Leads from a 10 kV coil rise past an insulating bracket, 20 mm thick, and are laid into open half-round grooves in its edge. We need the loose half that closes over them and keeps them still during a short circuit.

Measure along the edge from its middle. A taped bundle of six leads lies at 0 in a groove of 12.5 mm diameter. Single leads, 4.2 mm over their soft paper, lie at 92 mm on either side in grooves of 4 mm. All run square to the bracket's faces. Insulating M6 bolts, 40 mm long, pass at 46 mm on either side, halfway up the edge; 12 mm of bracket and a 5.2 mm nut take up part of their length.

The earthed tank wall is 60 mm from the edge. All is in hot oil. We need 1800 a year.

The leads cannot be threaded through closed holes once their ends are fixed, so this half simply closes from the side. It is a bar of densified wood, 210 long, 20 high and 20 deep. The wood insulates, stands hot oil and is strong enough to be bolted.

Depth comes from the bolts: 40 - 12 - 5.2 leaves 22.8 mm, so 20 lets the thread show past the nut. Behind the bundle at least 11.7 mm of wood remain, and there are 40 mm of oil to the wall.

Its half-round grooves mirror the bracket's. The single ones close to 4 mm on a 4.2 mm lead, a light squeeze that holds without cutting. Every groove flares by 2 mm at both mouths, so that no sharp edge wears through the paper.

The bolt holes are 6.6 mm, one on each side of the bundle. A router cuts the blank and its grooves, and the holes are drilled.

CAD program (OpenSCAD, mm):

```openscad
// Bracket keeper. The bracket's edge lies at x = -160, and y counts along it from its middle.

$fn = 96;

CLEAT_T = 20;
LEAD_X = -160;
// bracket and keeper part along the leads, which are laid in from the side and lightly squeezed
LEAD_HOLE = 4;
BUNDLE_HOLE = 12.5;
MOUTH_EASE = 2;
BRACKET_TO = 180;
BRACKET_L = 210;
LINE_EXIT_Y = 92;
CLEAR = 6.6;  // M6
BRACKET_KEEPER_YS = [-LINE_EXIT_Y / 2, LINE_EXIT_Y / 2];
eps = 0.01;

// The way of a lead through a board, eased at both mouths so that no edge cuts its paper.
module lead_seat(diameter) {
    r = diameter / 2;
    mouth = r + MOUTH_EASE;
    rotate_extrude()
        polygon([
            [0, -eps], [mouth, -eps], [mouth, 0],
            [r, MOUTH_EASE], [r, CLEAT_T - MOUTH_EASE],
            [mouth, CLEAT_T], [mouth, CLEAT_T + eps], [0, CLEAT_T + eps]
        ]);
}

module keeper_bolts(ys) {
    for (y = ys)
        translate([-BRACKET_TO - eps, y, CLEAT_T / 2])
            rotate([0, 90, 0])
                cylinder(d = CLEAR, h = BRACKET_TO + LEAD_X + 2 * eps);
}

module keeper_blank(reach, length) {
    translate([-reach, -length / 2, 0])
        cube([reach + LEAD_X, length, CLEAT_T]);
}

module bracket_keeper() {
    difference() {
        keeper_blank(BRACKET_TO, BRACKET_L);
        translate([LEAD_X, 0, 0])
            lead_seat(BUNDLE_HOLE);
        for (y = [-LINE_EXIT_Y, LINE_EXIT_Y])
            translate([LEAD_X, y, 0])
                lead_seat(LEAD_HOLE);
        keeper_bolts(BRACKET_KEEPER_YS);
    }
}

bracket_keeper();
```
